A toothed rubber belt runs round each swinging arm of a tracked robot. It is driven at the arm's root; at the tip it only has to turn round and stay on line. Design the roller it turns on.
- Belt: 35 mm wide, inner face to run at 33 mm radius. Round teeth stand 4 mm inward every 20 mm. A central guide rib is 6 mm wide and 7 mm high.
- Axle: two ball bearings 15 × 28 × 7, held between a shoulder and a circlip 28 mm apart.
- Load: 1100 N across the axis. Speed: about 130 rpm.
- Grit gets between belt and roller, and nobody will grease it.
- Volume: 20 a year.

The belt is not driven here, so the roller needs no teeth. The belt's own teeth ride on a plain rim of 2 × (33 − 4) = 58 mm diameter. That leaves a simple turned part, and no phase to match.

I choose acetal. It runs dry against rubber, is light at the end of an arm, and cuts quickly from rod. A mould would not pay at 20 a year.

The rib stands 3 mm past the teeth, so a groove 3 mm deep and 7 mm wide takes it and keeps the belt on line with 0.5 mm either side. The width is 28 mm, to fill the axle between shoulder and circlip.

Each side has a bearing seat 7 mm deep, bored 0.06 mm under size because acetal gives. A 25 mm bore between them leaves a land that stops both outer rings. Each seat bears 550/(28 × 7) = 2.8 MPa. The rim's edges are chamfered 1 mm.

CAD program (OpenSCAD, mm):

```openscad
// Tip roller.

$fn = 96;

LEAD_IN = 0.5;
PRESS = 0.02;
BEARING_6902 = [15, 28, 7];  // bore, outside, width
BELT_TOOTH_R = 4;
RIB_W = 6;
RIB_H = 7;
ROLLER_W = 28;
ROLLER_BORE = 25;
FLIP_TIP_R = 33;
TIP_ROLLER_D = 2 * (FLIP_TIP_R - BELT_TOOTH_R);

GUIDE_W = RIB_W + 1;
RIM_CHAMFER = 1;

width = BEARING_6902[2];
r = TIP_ROLLER_D / 2;
seat = (BEARING_6902[1] - 3 * PRESS) / 2;
z = ROLLER_W / 2;
groove = r - RIB_H + BELT_TOOTH_R;

// The turned outline as (radius, z)
rotate_extrude()
    polygon([
        // lower end
        [seat, -z + LEAD_IN],
        [seat + LEAD_IN, -z],
        [r - RIM_CHAMFER, -z],
        [r, -z + RIM_CHAMFER],
        // guide groove
        [r, -GUIDE_W / 2],
        [groove, -GUIDE_W / 2],
        [groove, GUIDE_W / 2],
        [r, GUIDE_W / 2],
        // upper end
        [r, z - RIM_CHAMFER],
        [r - RIM_CHAMFER, z],
        [seat + LEAD_IN, z],
        [seat, z - LEAD_IN],
        // bearing seats and bore
        [seat, z - width],
        [ROLLER_BORE / 2, z - width],
        [ROLLER_BORE / 2, width - z],
        [seat, width - z]
    ]);
```
